The belly is the lower half of a petrol drone's fuselage, and the frames stand in it. Datum: x from the centreline, y aft of the wing's leading edge, z up from the side seam.

- Length: from the nose ring at y -322 to the tail boom at y 655.
- Outside: 264 mm wide at the seam, 76 mm deep, with a 66 mm flat below between two quarter ellipses.
- Openings: camera view 60 mm at y 430; hatch 112 x 66 mm, corners 14, centred at y -106.
- Passing through: a lug 46 x 4 mm at y -52; a 12 mm cross beam at y -277, z -31; two 6 mm nipples on the right at y -61 and -77, z -40.
- Water must drain ahead of the frames at y 4, 167, 285 and 342.
- A full tank at 4 g brings about 235 N in through three frames.
- Showers and petrol drips. 30 a year.

The shape is one long trough of constant section, open at its widest line, so it lifts off a simple forming tool. At 30 a year that rules out an injection mould almost a metre long. I form it from 1.5 mm ABS, and the bonded frames stiffen it. Petrol attacks ABS, so it is painted with fuel-proof polyurethane on both sides.

The ends are trimmed 0.1 mm short and the seam 0.09 mm, for glue. The camera's 60 mm hole stays within the 66 mm flat.

At the cross beam the skin leans about 30 degrees. A 12 mm bar then needs nearly 15 mm of a hole drilled square to the skin, so the holes are 17 mm. The lug gets a slot of 54 x 6 mm, which leaves 1 mm at each face. The nipple holes are 6.2 mm.

Four 6 mm drains lie on the centreline, each 7 mm ahead of its frame.

The model, in build123d:

```python
"""Belly."""

import math
from collections import namedtuple
from build123d import *

Y = Vector(0, 1, 0)
Z = Vector(0, 0, 1)
SIDES = {1: "Left", -1: "Right"}
SEAM, HALF_SEAM = 0.1, 0.09  # glue line at a formed skin's trimmed end, and where two skins meet
SLIP = 0.2  # play in laser-cut and drilled holes
WALL = 1.5
HULL = [  # y, half width, top, bottom, widest line
    (-340, 132, 73, -76, 0), (655, 132, 73, -76, 0), (740, 127, 72.5, -74, 0), (840, 115, 71, -66, 0),
    (945, 100, 69, -50, 0), (1080, 79, 66.5, -26, 14), (1200, 56, 64, -6, 26), (1222, 50, 62, 0, 28),
    (1234, 42, 56, 5, 29), (1240, 28, 46, 13, 29)]
FLAT = {1: 55 / 132, -1: 0.25}  # share of the width that is flat, on top and below
NOSE = -322
TAPER = HULL[1][0]
Hatch = namedtuple("Hatch", "front rear half_front half_rear corner")
SERVICE_HATCH = Hatch(-139, -73, 56, 56, 14)  # in the belly, under the packs' plugs and fuses
DRAIN_D, DRAIN_AHEAD = 6, 7  # ahead of each frame round the tank
TANK_FRAME = (-50, 6)
GEAR_FRAME = (4, 4)
SPAR_FRAME = (167, 4)
CAMERA_FRAME = (342, 6)
CRADLE_FRAME = (285, SPAR_FRAME[1])  # a second spar frame
TANK_RINGS = (GEAR_FRAME, SPAR_FRAME, CRADLE_FRAME)
HULL_NIPPLES, HULL_NIPPLE_Z, HULL_NIPPLE_D = {"vent": -61, "fill": -77}, -40, 6  # y, low on the right side
BEAM_AT = Vector(146, -277, -31)
BEAM_HOLE = 17  # in the belly
KEEL_T = 4
KEEL_SLOT = (54, 6)
LENS_Y = 430
WINDOW_D = 60


def frame(origin, z_dir, x_dir=None):
    return Location(Plane(origin, x_dir=x_dir, z_dir=z_dir))


def lines(*points):
    return [Edge.make_line(a, b) for a, b in zip(points, points[1:])]


def across(y):
    """The fuselage's cross plane at y; its normal points forward."""
    return Plane.XZ.offset(-y)


def hull_row(y):
    """Half width, top, bottom and widest line at y, on curves that never overshoot the rows."""
    k = max(i for i in range(len(HULL) - 1) if HULL[i][0] <= y)
    step = HULL[k + 1][0] - HULL[k][0]
    t, row = (y - HULL[k][0]) / step, []
    for c in range(1, 5):
        rates = [(b[c] - a[c]) / (b[0] - a[0]) for a, b in zip(HULL, HULL[1:])]
        slopes = [rates[0], *(2 * p * q / (p + q) if p * q > 0 else 0 for p, q in zip(rates, rates[1:])), rates[-1]]
        row.append((1 + 2 * t) * (1 - t) ** 2 * HULL[k][c] + t * t * (3 - 2 * t) * HULL[k + 1][c]
                   + step * t * (1 - t) * ((1 - t) * slopes[k] - t * slopes[k + 1]))
    return row


def arch(y, side, inset=0.0):
    """The upper (1) or lower (-1) half of the section at y: a flat between two quarter ellipses."""
    row, ahead = hull_row(y), hull_row(y - 0.1)
    half, top, bottom, mid = row
    lean = [inset * math.hypot(1, (a - b) / 0.1) for a, b in zip(row, ahead)]
    flat, wide, high = FLAT[side] * half, half - lean[0], top - lean[1] if side > 0 else bottom + lean[2]
    weights = [1, math.sqrt(0.5), 1]
    return [Edge.make_bezier((wide, mid), (wide, high), (flat, high), weights=weights),
            Edge.make_line((flat, high), (-flat, high)),
            Edge.make_bezier((-flat, high), (-wide, high), (-wide, mid), weights=weights)]


def along_hull(outline, front, rear):
    """The solid that outline(y) fills: straight up to the taper, lofted behind it."""
    solids = []
    if front < TAPER:
        solids.append(Solid.extrude(Face(across(front) * outline(front)), Y * (min(rear, TAPER) - front)))
    if rear > TAPER:
        start, stop = max(front, TAPER), min(rear, HULL[-4][0])
        count = max(round((stop - start) / 22), 3)
        places = [start + (stop - start) * k / count for k in range(count + 1)]
        places += [stop + (rear - stop) * f for f in (0.3, 0.55, 0.73, 0.86, 0.95, 1) if rear > stop]
        solids.append(Solid.make_loft([across(y) * outline(y) for y in places]))
    return solids[0].fuse(solids[1]) if solids[1:] else solids[0]


def half_shell(front, rear, side, outer=0.0, inner=WALL):
    def outline(y):
        a, b = arch(y, side, outer), arch(y, side, inner)
        return Wire(a + b + lines(a[0] @ 0, b[0] @ 0) + lines(a[-1] @ 1, b[-1] @ 1))
    return along_hull(outline, front, rear)


def off_the_seam(shell, side):
    return shell.split(Plane.XY.offset(side * HALF_SEAM), Keep.TOP if side > 0 else Keep.BOTTOM)


def formed_shell(front, rear, side):
    return off_the_seam(half_shell(front + SEAM, rear - SEAM, side), side)


def opening(hatch, grow=0.0, sideways=None):
    """A hatch's outline from above, grown all round or by less at its steep sides."""
    wider = grow if sideways is None else sideways
    front, rear = (hatch.half_front + wider, hatch.front - grow), (hatch.half_rear + wider, hatch.rear + grow)
    with BuildSketch() as outline:
        Polygon(front, rear, (-rear[0], rear[1]), (-front[0], front[1]), align=None)
        fillet(outline.vertices(), max(hatch.corner + grow, 2))
    return outline.sketch


def column(sketch, bottom=5):
    return Solid.extrude(sketch.face().moved(Pos(0, 0, bottom)), Z * 100)


def belly_seat(side, y, z):
    """The place on the belly's side at y, z, square to the skin."""
    half, _, bottom, _ = hull_row(y)
    flat, sine = FLAT[-1] * half, z / bottom
    wide, cosine = half - flat, math.sqrt(1 - sine ** 2)
    return frame((side * (flat + wide * cosine), y, z), (side * cosine / wide, 0, sine / bottom))


def belly_holes():
    """Place and diameter: for the gear beam, the fuel nipples and the drains"""
    return [*((belly_seat(s, BEAM_AT.Y, BEAM_AT.Z - 0.3), BEAM_HOLE) for s in SIDES),
            *((belly_seat(-1, y, HULL_NIPPLE_Z), HULL_NIPPLE_D + SLIP) for y in HULL_NIPPLES.values()),
            *((frame((0, y - DRAIN_AHEAD, HULL[0][3]), -Z), DRAIN_D) for y, _ in (*TANK_RINGS, CAMERA_FRAME))]


def slot(place, length, width):
    with BuildSketch() as outline:
        with Locations(place):
            SlotOverall(length, width)
    return outline.sketch


def camera_window():
    with BuildSketch() as window:
        with Locations((0, LENS_Y)):
            Circle(WINDOW_D / 2)
    return window.sketch


def keel_slot():
    return slot((0, TANK_FRAME[0] - KEEL_T / 2), *KEEL_SLOT)


with BuildPart() as belly:
    add(formed_shell(NOSE, TAPER, -1))
    add([column(cut, -100) for cut in (camera_window(), keel_slot(), opening(SERVICE_HATCH))], mode=Mode.SUBTRACT)
    for place, d in belly_holes():
        with Locations(place):
            Cylinder(d / 2, 12, mode=Mode.SUBTRACT)

result = belly.part
```
